To sense rain, the mower measures whether water bridges two metal contacts in a shallow dish. You are designing one contact; its partner stands 10 mm away, and a drop of 3 mm should join them.

Heights are from the dish's floor, which is 9.3 mm wide. The floor is 2.5 mm thick with a 4.3 mm hole. Below it, the lid has a 4.1 mm hole from -11.5 to -20.5, where the contact is bonded in and must seal. Inside, a standard 4 mm bullet receptacle pushes on from below and needs 8 mm of length. The signal is a few volts at almost no current.

Rain, fertiliser and sun for years, with no plating to wear off. Four per mower, 40,000 a year.

One solid pin can be contact, seal and plug at once. Stainless 304 needs no plating and stands fertiliser.

The head is 7.2 mm across, so two heads 10 mm apart leave 2.8 mm, which a 3 mm drop bridges. It is 2 mm high with a bevelled edge, and it rests on the dish's floor, which sets the depth. The shank is 4 mm thick and passes both holes; the 0.1 mm of play in the lid is filled by the adhesive. It ends at -29, so 8.5 mm stand free below the lid for the receptacle, with a tapered tip to start it.

At 40,000 a year the pin is cold headed from 4 mm wire. Turned from bar of the head's diameter, about two thirds of the metal along the shank would become chips.

The model, in CadQuery:

```python
"""Rain electrode."""

import cadquery as cq

ELECTRODE = [(0, -29), (1.6, -29), (2, -28), (2, 0), (3.6, 0), (3.6, 1), (2.6, 2), (0, 2)]  # its tail takes a standard 4 mm bullet receptacle

# Revolves a half section (r, z) about z.
pin = cq.Workplane("XZ").polyline(ELECTRODE).close().revolve(360, (0, 0, 0), (0, 1, 0))

result = pin
```
